Each end of an indexer's cam shaft runs in a bearing, and this part holds that bearing in the casing. It must also let a fitter move the shaft 0.12 mm towards the table from outside, with no more than 0.15 mm of rise or fall.

Distances are from the cam's middle, along the shaft. The casing has a 148 mm bore from 98 to 150, with a machined 166 mm seat round its inner end. A lead-in opens the bore to 150 mm at 98 and ends at 101. The bearing's cup is 110 mm outside and lies between 97 and 120. A retaining ring behind it has a 109.9 mm nose with an O-ring centred at 127, then an M120 x 2 thread from 137 to 150. Two 6 mm shoes press on the outside to lock the setting.

Cam thrust reaches the ring as 10 kN outwards. Oil stands inside and must not leak past. The part goes in from within the casing, and nothing may project beyond 150. Make 600 a year.

An eccentric sleeve gives fine movement from a coarse turn. The outside lies 0.3 mm off the bore. Started with the thick side 35 degrees below level and turned down another 30, it moves the shaft by 0.3 x (cos 35° − cos 65°) = 0.12 mm and lifts it by 0.10 mm.

A 160 x 6 mm flange bears on the inside of the casing. The 10 kN spread over the ring between 150 and 160 mm is about 4 MPa, and no screws are loaded. C45 is ample for that.

The outside is turned first, then bore and thread in jaws bored off centre. Both fits are ground and the part is blackened. A 5 mm relief ends the thread, and a lead-in beside it guides the ring's O-ring. A groove 2.3 mm deep and 4 wide takes the cartridge's own O-ring.

One 6 mm hole in the end face takes the spanner. It sits on the thick side, so it also shows the setting.

The part in CadQuery (millimetres):

```python
"""Cartridge. Its outside lies off its bore: turned by its spanner hole, which marks the thick side, it moves the shaft towards the table.

z = 0 is the flange's face towards the cam, 92 mm from the cam's middle; z runs outwards along the bore's axis.
"""

import cadquery as cq

SLIP = 0.03
BREAK = 1
LEAD = 1
LEAD_L = 3
RELIEF, RELIEF_W = 0.5, 2  # wheel relief at ground shoulders
GLAND_DEPTH = 2.3
GLAND_W = 4
BOX_HALF = 150
TUNNEL_HALF = 95
THRUST_AT = TUNNEL_HALF + 3
INPUT_BEARING = (50, 110, 29.25, 27, 23, 2.5)
CARTRIDGE_D, RIM_D, RIM_T = 148, 160, 6  # the flange inside the wall takes the cam's thrust
CARTRIDGE_AT = THRUST_AT - RIM_T
CARTRIDGE_L = BOX_HALF - CARTRIDGE_AT
ECCENTRIC, GLAND_AT, THREAD_L, THREAD_RELIEF = 0.3, 7, 13, 5
MARK_AT = 67
RING_D = 120
PIN_D = 6
PIN_DEPTH = 8


def turned(*section):
    """Revolves a half section of (diameter, z) corners about z."""
    half = cq.Workplane("XZ").polyline([(d / 2, z) for d, z in section]).close()
    return half.revolve(360, (0, 0, 0), (0, 1, 0))


def groove(d, depth, start, width):
    """The ring that cuts a groove round the outside diameter d."""
    return cq.Workplane("XY", origin=(0, 0, start)).circle(d / 2 + 1).circle(d / 2 - depth).extrude(width)


bore, floor = INPUT_BEARING[1], CARTRIDGE_L - THREAD_L - THREAD_RELIEF
outside = (
    turned((0, BREAK), (bore + 4 * BREAK, BREAK), (bore + 6 * BREAK, 0), (RIM_D - 2 * BREAK, 0), (RIM_D, BREAK), (RIM_D, RIM_T),
           (CARTRIDGE_D - SLIP, RIM_T), (CARTRIDGE_D - SLIP, CARTRIDGE_L - BREAK), (CARTRIDGE_D - 2 * BREAK, CARTRIDGE_L), (0, CARTRIDGE_L))
    .cut(groove(CARTRIDGE_D, RELIEF, RIM_T, RELIEF_W))
    .cut(groove(CARTRIDGE_D, GLAND_DEPTH, RIM_T + GLAND_AT - GLAND_W / 2, GLAND_W))
)
inside = turned((0, 0), (bore, 0), (bore, floor - LEAD_L), (bore + 2 * LEAD, floor),
                (RING_D + 1, floor), (RING_D + 1, floor + THREAD_RELIEF), (RING_D, floor + THREAD_RELIEF),
                (RING_D, CARTRIDGE_L - BREAK), (RING_D + 2 * BREAK, CARTRIDGE_L), (0, CARTRIDGE_L))
mark = cq.Workplane("XY", origin=(MARK_AT, 0, CARTRIDGE_L)).circle(PIN_D / 2).extrude(-PIN_DEPTH)
cartridge = outside.translate((ECCENTRIC, 0, 0)).cut(inside).cut(mark)

result = cartridge
```
